- Moves back and forth in the oil cylinder of a water intensifier and pushes a plunger at each end.
- Cylinder: bore 100, free length 200 between its end faces. Stroke 120.
- Plungers: M24 × 1.5, 17 long, with a plain 21.5 nose ahead of the thread that reaches 28 into the piston and takes the push.
- Oil: 21 MPa on either side in turn, 157 kN in all; 175 mm/s, about 87 strokes a minute.
- Bought seal for a 100 bore, a PTFE ring on an O-ring: groove floor 88.9, 6.3 wide.
- Bought guide bands: 1.5 thick, 9.5 wide, split.
- Two proximity sensors, 12 diameter, look at the piston's side, 85 from the cylinder's middle and 50.5 from the axis. They need steel within 1.5 at the end of each stroke.
- Steel must not touch the bore.
- 40 a year.

Free length less stroke leaves 200 − 120 = 80 for the piston. It is turned from C45 bar, the same at both ends.

The body is 99.5, so steel stays 0.25 off the bore, and two guide bands in 97 grooves carry it. The seal sits between them, in a groove 6.3 wide at the middle, with a tolerance of +0.2 and nothing under, so its end play is 0.2 at most. In a groove 8 wide the seal has 8 − 6.3 = 1.7 of end play, and slides across the groove at every reversal, which wears it and lets oil past.

Band grooves end 17.7 from the middle. At the end of the stroke each sensor looks at a point 25 from the middle, so it sees plain steel, at 50.5 − 49.75 = 0.75.

Each end has an M24 × 1.5 hole, 28 deep, with a flat floor for the plunger's nose. Between the two floors 24 of steel remains, and 157 kN shears it with 157,000/(π · 22.5 · 24) = 93 MPa.

The nose presses on its floor with 157,000/363 = 432 MPa. That is above C45's yield. The steel around confines it, but the seat should be inspected after the first endurance run.

CAD program (CadQuery, mm):

```python
"""Piston."""

import cadquery as cq

PISTON_D = 100
PISTON_HALF = 40
PISTON_PLAY, BAND, BAND_Z = 0.5, (1.5, 9.7), 8  # two guide bands carry the piston, and keep its steel off the bore
SEAL_WIDE = 6.3  # the seal's groove, +0.2 and nothing under, so that the seal doesn't slide at each reversal


def port(body, face, size, depth, pitch=1.5):
    """A tapped hole with a flat floor, for the plunger's nose; the thread stops two pitches short of it."""
    return body.faces(face).workplane().cboreHole(size - pitch, size, depth - 2 * pitch, depth)


r, z, (thick, wide) = (PISTON_D - PISTON_PLAY) / 2, PISTON_HALF, BAND
band_r = PISTON_D / 2 - thick
half = [
    ((PISTON_D - 11.1) / 2, SEAL_WIDE / 2),
    (r, SEAL_WIDE / 2),
    (r, BAND_Z),
    (band_r, BAND_Z),
    (band_r, BAND_Z + wide),
    (r, BAND_Z + wide),
    (r, z),
    (0, z),
]
piston = (
    cq.Workplane("XZ")
    .polyline(half + [(x, -y) for x, y in half[::-1]])
    .close()
    .revolve(360, (0, 0), (0, 1))
    .faces(">Z or <Z")
    .edges()
    .chamfer(1)
)
for face in (">Z", "<Z"):
    piston = port(piston, face, 24, 28)

result = piston
```
